People stop a robotic mower with this button on its rear deck. It rocks in two half bearings of 5.3 mm bore, 3 mm wide and centred 46.7 mm each side of the middle. From their axis, x runs forward and z up. The sealed console lies at z -9. Under it, at x 46 and 43 mm each side, sit two switches. Each needs a 6 x 4 mm magnet 1.3 mm above the console at rest, raised by at least 5 mm when pressed. A spring of 14 mm bore stands on the console at x -42 and pushes up with 6 to 10 N. Two buffers at x -39, 45 mm each side, end a 7 degree press at z -4.9.

The cover has an opening of 47 x 95 mm round the spring's axis. Its underside is at z 6.5 and its top at z 9. A keypad fills the middle to 37 mm each side. It stands in sun and rain, and we build 10,000 a year.

I mould the button in ASA, which keeps its signal colour in the sun. It is a hollow cap of 44 x 92 mm with 2.5 mm walls. Its crown stands 13 mm over the cover and still 8 mm when pressed, so a palm finds it.

Two arms, 3.6 mm thick, run forward past the keypad to the magnets. At 7 degrees the magnets rise 46 x sin 7° = 5.6 mm. The arms' tops slope down toward the front, so that they stay under the cover when they swing up. Each magnet is glued into a pocket with a 1.3 mm floor, and that foot rests on the console, which sets the height over the switch.

The 5 mm trunnions stand on the arms, and the mould parts through their axis, so they need no slides. Inside the cap the core draws out downward, so there the arms' inner faces lean 1° the other way, and the arms thicken toward the cap's roof. If they narrowed upward as they do outside it, each inner face would be an undercut of 7.5 x tan 1° = 0.13 mm. A ring under the crown centres the spring. The cap's lower edge lands on the buffers, which keeps a hard blow off the trunnions.

The model, in build123d:

```python
"""Stop button, drawn in its place on the mower: x forward, y to the left, z up, with the trunnions' axis at x -112, z 225. Rocks on two trunnions, and lifts the magnets in its arms off the sealed console, away from two Hall switches."""

import math
from functools import cache
from build123d import *

CUT = Mode.SUBTRACT
SIDES = (-1, 1)  # right, left
DRAFT = 1
FINE_DRAFT = 0.6
FAR = 600  # beyond any piece
CONSOLE_Z = 216
STOP_X, STOP_SIZE, STOP_CROWN, STOP_BASE_Z, STOP_TOP_Z = -154, (44, 92), (42, 66), 235, 247
STOP_PIVOT_X = -112
STOP_PIVOT_Z = 225
STOP_PIVOT_D = 5
STOP_ARM_Y = 43
STOP_ARM_THICK = 3.6
STOP_MAGNET_X, STOP_MAGNET_Z, STOP_MAGNET, STOP_BUFFER_X = -66, CONSOLE_Z + 1.3, (6, 4), -152
BEZEL_WALL = 2.5


def outline(points, grow=0.0, plane=Plane.XY):
    """A closed wire through corners (u, v) or (u, v, radius), set out by grow."""
    spots = [Vector(*p[:2]) for p in points]
    hand = math.copysign(1, sum(a.cross(b).Z for a, b in zip(spots, spots[1:] + spots[:1])))
    ends, edges = [], []
    for k, corner in enumerate(points):
        come, go = (spots[k] - spots[k - 1]).normalized(), (spots[(k + 1) % len(spots)] - spots[k]).normalized()
        turn = math.atan2(come.cross(go).Z, come.dot(go))
        tip = spots[k] + Vector((come + go).Y, -(come + go).X) * (hand * grow / (1 + come.dot(go)))
        if len(corner) > 2 and corner[2]:
            radius = max(corner[2] + grow * hand * math.copysign(1, turn), 0.4)
            leg = radius * math.tan(abs(turn) / 2)
            ends.append((tip - come * leg, tip + go * leg))
            edges.append([Edge.make_tangent_arc(ends[-1][0], come, ends[-1][1])])
        else:
            ends.append((tip, tip))
            edges.append([])
    return plane * Wire([e for k, arc in enumerate(edges) for e in (*arc, Edge.make_line(ends[k][1], ends[(k + 1) % len(ends)][0]))])


def prism(points, start, end, grow=0.0, lean=0.0, plane=Plane.XY):
    """The outline, set out by grow, drawn from start to end along the plane's normal; it narrows on the way by lean degrees."""
    first = outline(points, grow, plane.offset(start))
    if not lean:
        return Solid.extrude(Face(first), plane.z_dir * (end - start))
    return Solid.make_loft([first, outline(points, grow - abs(end - start) * math.tan(math.radians(lean)), plane.offset(end))], ruled=True)


def side_cut(points, grow=0.0, half=FAR):
    """An outline (x, z) drawn right across the mower."""
    return prism(points, -half, half, grow, plane=Plane.XZ)


def oblong(length, width, radius, x=0.0, y=0.0):
    return [(x + i * length / 2, y + j * width / 2, radius) for i, j in ((-1, -1), (1, -1), (1, 1), (-1, 1))]


def peg(at, d, start, end, lean=0.0, plane=Plane.XY):
    """A round pin, d across at start, that narrows toward end by lean degrees."""
    foot = Plane(plane.from_local_coords((*at[:2], start)), x_dir=plane.x_dir + plane.y_dir * 0.4, z_dir=plane.z_dir * math.copysign(1, end - start))
    long = abs(end - start)
    return Solid.make_cone(d / 2, d / 2 - long * math.tan(math.radians(lean)), long, foot) if lean else Solid.make_cylinder(d / 2, long, foot)


def pairs(*spots):
    """Each spot (x, y, ...) on both sides of the mower."""
    return [(p[0], side * p[1], *p[2:]) for p in spots for side in SIDES]


def corners(part, way, where):
    """The edges at which two faces meet in a sharp inside (-1) or outside (1) corner; where picks among them by their middles."""
    sides, found = {}, []
    for face in part.faces():
        for edge in face.edges():
            sides.setdefault(edge, []).append((face, edge))
    for (one, edge), (other, _) in (pair for pair in sides.values() if len(pair) == 2):
        middle = edge.position_at(0.5)
        if where(middle):
            a, b = one.normal_at(middle), other.normal_at(middle)
            if a.get_angle(b) > 40 and way * a.cross(b).dot(edge.tangent_at(0.5)) > 0:
                found.append(edge)
    return found


def inside_corners(part, where=lambda middle: True):
    return corners(part, -1, where)


def turned(profile):
    """A profile (r, z) or (r, z, radius) revolved about z."""
    return Solid.revolve(Face(outline(profile, 0, Plane.XZ)), 360, Axis.Z).rotate(Axis.Z, 17)


def drill(spots, d, start, end, lean=0.0):
    add([peg(p, d, start, end, lean) for p in spots], mode=CUT)


STOP_PLAN, STOP_MAGNETS = oblong(*STOP_SIZE, 5, STOP_X), pairs((STOP_MAGNET_X, STOP_ARM_Y))
STOP_ARM = [(STOP_BUFFER_X + 4, STOP_PIVOT_Z), (STOP_BUFFER_X + 4, STOP_BASE_Z), (STOP_PIVOT_X - 21, STOP_BASE_Z), (STOP_PIVOT_X - 21, STOP_PIVOT_Z + 6), (STOP_PIVOT_X, STOP_PIVOT_Z + 6),
            (STOP_MAGNET_X - 8, STOP_PIVOT_Z), (STOP_MAGNET_X - 4, STOP_PIVOT_Z), (STOP_MAGNET_X - 4, STOP_PIVOT_Z - 5), (STOP_PIVOT_X - 20, STOP_PIVOT_Z - 4)]


@cache
def stop_form(depth):
    base = prism(STOP_PLAN, STOP_PIVOT_Z - depth, STOP_BASE_Z - depth, -depth, DRAFT)
    crown = prism(oblong(*STOP_CROWN, 9, STOP_X), STOP_BASE_Z - 0.5 - depth, STOP_TOP_Z - depth, -depth * 0.8, 14)
    return base.fuse(crown if depth else crown.fillet(3, crown.edges().group_by(Axis.Z)[-1]))


arms = [oblong(200, STOP_ARM_THICK, 0, STOP_PIVOT_X, y) for _, y in STOP_MAGNETS]
with BuildPart() as button:
    add(stop_form(0))
    add(stop_form(BEZEL_WALL), mode=CUT)
    fillet(inside_corners(button.part), BEZEL_WALL / 2)
    add([prism(plan, STOP_PIVOT_Z, STOP_PIVOT_Z + way * 8, 0, DRAFT) & side_cut(STOP_ARM) for plan in arms for way in SIDES])
    # Inside the cap the core draws out downward, so there the arms thicken toward the roof
    add([prism(plan, STOP_PIVOT_Z, STOP_PIVOT_Z + 8, 0, -DRAFT) & stop_form(BEZEL_WALL / 2) & side_cut(STOP_ARM) for plan in arms])
    add([peg((STOP_PIVOT_X, STOP_PIVOT_Z), STOP_PIVOT_D, y, y + math.copysign(6, y), plane=Plane.XZ) for _, y in STOP_MAGNETS])
    add([peg(p, STOP_MAGNET[0] + 4, STOP_PIVOT_Z, CONSOLE_Z, DRAFT) for p in STOP_MAGNETS])
    drill(STOP_MAGNETS, STOP_MAGNET[0] + 0.1, STOP_MAGNET_Z, STOP_PIVOT_Z + 1, -FINE_DRAFT)
    add(turned([(4.6, STOP_TOP_Z - 1), (6.6, STOP_TOP_Z - 1), (6.4, STOP_TOP_Z - 7), (4.8, STOP_TOP_Z - 7)]).moved(Pos(STOP_X)))

result = button.part
```
